Under a manipulator's box arm hang two parallel plates that carry its pivots. This is the front one. Take pivot C as zero; x towards the gripper, z up, in mm.

Pivot B is at (-231.3, 41.9). Both pins are 30 in diameter. At C the pin has a 52 flange on the outside, with four M4 screws on a 38 circle. The arm's underside is at z 81.2; its tube is 80 wide with a 3 wall, and the plates' outer faces lie flush with its sides. The second plate stands 60 behind this one, and the pins must line up through both. A link boss of 66 diameter turns between them at C.

With a stuck casting, count on up to 14 kN in a bore, in the plate's plane. Spray and moderate heat. Make 200 a year.

The two pins must run true through both plates, and welding would spoil finished holes. So this plate is laser-cut from 10 mm S235 with rough bores, welded to the arm, and then bored from the rear in the same holding as its partner.

At 10 mm the bore pressure is 14,000 / (30 x 10) = 47 MPa, well within S235. Each pivot sits in a lobe of 33 mm radius, which leaves 18 mm of steel round the bore and matches the link's 66 mm boss.

The top edge is straight and 297 mm long, so the weld to the thin tube is spread out. Between the lobes the lower edge is cut to an arc of 140 mm radius. It takes off weight and leaves 45 mm of depth at its thinnest. The four M4 threads at C go right through.

The part in CadQuery (millimetres):

```python
"""Front cheek.

X and Z count from the machine's origin on the floor, not from pivot C, which lies here at (-157.9, 699.3).
Y runs from the plate's outer face towards the second plate. A and D are the lower pivots of the links that end at B and C.
"""

import math
import cadquery as cq

LEAD_IN = 0.5


def polar(centre, radius, angle):
    return (centre[0] + radius * math.cos(math.radians(angle)), centre[1] + radius * math.sin(math.radians(angle)))


def heading(a, b):
    return math.degrees(math.atan2(b[1] - a[1], b[0] - a[0]))


def apex(a, ra, b, rb):
    """The point ra from a and rb from b, to the left of the line from a to b."""
    d = math.dist(a, b)
    return polar(a, ra, heading(a, b) + math.degrees(math.acos((ra**2 + d**2 - rb**2) / (2 * ra * d))))


def bolt_circle(centre, d, first=45):
    return [polar(centre, d / 2, first + 90 * k) for k in range(4)]


A, D = (-115, 481), (107, 299)
FRONT_L, FRONT_ANGLE, REAR_L, REAR_ANGLE = 480, 123.5, 378, 136.5
B, C = polar(A, REAR_L, REAR_ANGLE), polar(D, FRONT_L, FRONT_ANGLE)
PIN_D = 30
ARM_CAP_CIRCLE = 38
ARM_Z = 828
ARM_H = 95
CHEEK_T = 10
CHEEK_LOBE = 33
CHEEK_ARCH = 140

top, arch = ARM_Z - ARM_H / 2, apex(C, CHEEK_ARCH + CHEEK_LOBE, B, CHEEK_ARCH + CHEEK_LOBE)
tail, nose = polar(B, CHEEK_LOBE, 180), polar(C, CHEEK_LOBE, 0)
left, right = polar(B, CHEEK_LOBE, heading(B, arch)), polar(C, CHEEK_LOBE, heading(C, arch))

cheek = (
    cq.Workplane("XZ")
    .moveTo(*tail)
    .threePointArc(polar(B, CHEEK_LOBE, 250), left)
    .threePointArc(polar(arch, CHEEK_ARCH, 90), right)
    .threePointArc(polar(C, CHEEK_LOBE, 290), nose)
    .lineTo(nose[0], top)
    .lineTo(tail[0], top)
    .close()
    .extrude(-CHEEK_T)
)

# Bores that fit, with a lead-in.
cheek = cheek.pushPoints([B, C]).cskHole(PIN_D, PIN_D + 2 * LEAD_IN, 90)
cheek = cheek.pushPoints(bolt_circle(C, ARM_CAP_CIRCLE, 0)).hole(4)

result = cheek
```
